- The robot's last link: tools are bolted to it and changed in service.
- Tool side to ISO 9409-1-50-4-M6: 63 mm outside, recess 31.5 H7 and 6 mm deep, four M6 on a 50 mm circle at 45°, a 6 H7 dowel hole at 0°.
- Datum: the tool face, z toward the tool.
- Reducer output: face at z = -12, 56 mm across, eight M4 threads on a 44 mm circle from 22.5°, a 4 mm pin at 180°.
- The reducer's fixed nose, 70 mm across, ends at z = -16.
- Zero mark: a notch in the rim at -90°, in line with the one on the wrist when the joint is at zero.
- Peak loads: 135 N m of tilt, 56 N m of torque.
- Release agent and hot, wet air. 400 a year.

Threads that are used at every tool change, in a body only 12 mm thick, call for steel. This one is 42CrMo4, turned, drilled from both sides and nickel plated against the release agent. The M6 threads run through all 12 mm, twice their diameter.

At the back, a 56 mm recess, 3 mm deep, centres on the output. Its rim ends 1 mm short of the fixed nose.

The M4 screws go in from the tool side, and their heads are sunk 5 mm so that the tool sits flat. They lie 22.5° from the M6 threads, which leaves about 2.6 mm of metal between. With 135 N m of tilt, the most loaded one takes 4 x 135 / (8 x 0.044) = 1.5 kN. At 6 kN of preload and 0.15 friction, the joint holds 158 N m against the 56 N m of torque.

CAD program (FreeCAD, mm):

```python
"""Tool flange."""

import math
import FreeCAD as App
import Part
from FreeCAD import Vector

FLANGE_X = 105  # wrist centre to the tool face
LEAD = 0.5  # lead-in chamfers
MARK_W = 5  # zero marks: a milled notch on each side of each joint, which a setting blade lines up
CLEAR = {3: 3.4, 4: 4.5, 5: 5.5, 6: 6.6, 8: 9, 10: 11, 12: 13.5, 16: 18}


def spaced(count, start=0):
    return tuple(start + 360 * k / count for k in range(count))


# strain wave reducer, hat unit 20, 50 to 1, 25 N m, on a crossed roller bearing
J6_OUT_D, J6_OUT_Z, J6_OUT_PCD, J6_OUT_ANGLES, J6_OUT_SCREW = 56, 16, 44, spaced(8, 22.5), 4
J6_PIN = (4, 10, 180)  # the dowel that clocks the output: diameter, length, angle
J6_SEAT_X = 77
TOOL_D, TOOL_PCD, TOOL_RECESS, TOOL_RECESS_H = 63, 50, 31.5, 6  # ISO 9409-1-50-4-M6
UP, DOWN = Vector(0, 0, 1), Vector(0, 0, -1)


def circle(pcd, angles, z=0):
    return [Vector(pcd / 2 * math.cos(math.radians(a)), pcd / 2 * math.sin(math.radians(a)), z) for a in angles]


def drilled(places, d, depth):
    """Round cutters with a flat end, down from their places."""
    return [Part.makeCylinder(d / 2, depth, p, DOWN) for p in places]


def reamed(place, way, d, depth):
    """A blind reamed hole with a lead-in. It ends in the drill's point, past its depth."""
    r, drill = d / 2, round(d - 0.2, 1) / 2
    end = depth + 1.5
    lead = Part.makeCone(r + LEAD, r, LEAD, place, way)
    return lead.multiFuse([
        Part.makeCylinder(r, depth - LEAD, place + way * LEAD, way),
        Part.makeCylinder(drill, end - depth, place + way * depth, way),
        Part.makeCone(drill, 0, drill * math.tan(math.radians(20)), place + way * end, way),
    ])


def zero_mark(inner, outer, depth):
    """A notch in the tool face on the -y side, between these radii, with a round inner end."""
    long = outer - inner + MARK_W
    end = Part.makeCylinder(MARK_W / 2, depth, Vector(0, -inner, -depth))
    slot = Part.makeBox(MARK_W, long, depth, Vector(-MARK_W / 2, -inner - long, -depth))
    return end.fuse(slot).removeSplitter()


TOOL_T = FLANGE_X - J6_SEAT_X - J6_OUT_Z
TOOL_SUNK = 5

flange = Part.makeCylinder(TOOL_D / 2, TOOL_T + 3, Vector(0, 0, -TOOL_T - 3))
flange = flange.cut(Part.makeCylinder(J6_OUT_D / 2, 3, Vector(0, 0, -TOOL_T - 3)))
flange = flange.cut(Part.makeCylinder(TOOL_RECESS / 2, TOOL_RECESS_H, Vector(0, 0, -TOOL_RECESS_H)))

# outside corners chamfered
rims = [e for e in flange.Edges if isinstance(e.Curve, Part.Circle)
        and min(abs(e.CenterOfMass.z), abs(e.CenterOfMass.z + TOOL_T + 3)) < 0.01]
flange = flange.makeChamfer(LEAD, rims)

# holes for the output's screws, and their counterbores
output_holes = circle(J6_OUT_PCD, J6_OUT_ANGLES)
flange = flange.cut(drilled(output_holes, CLEAR[J6_OUT_SCREW], TOOL_T))
flange = flange.cut(drilled(output_holes, 8, TOOL_SUNK))

# threads for the tool
flange = flange.cut(drilled(circle(TOOL_PCD, spaced(4, 45)), 6, TOOL_T))

# hole for the tool's dowel
flange = flange.cut(reamed(circle(TOOL_PCD, [0])[0], DOWN, 6, 6.5))

# hole for the output's dowel, reamed undersize: a dowel is pressed in
output_pin = circle(J6_OUT_PCD, J6_PIN[2:], -TOOL_T)[0]
flange = flange.cut(reamed(output_pin, UP, J6_PIN[0] - 0.02, J6_PIN[1] / 2 + 0.5))

flange = flange.cut(zero_mark(TOOL_D / 2 - 0.5, TOOL_D / 2, 6))

result = flange
Part.show(result)
```
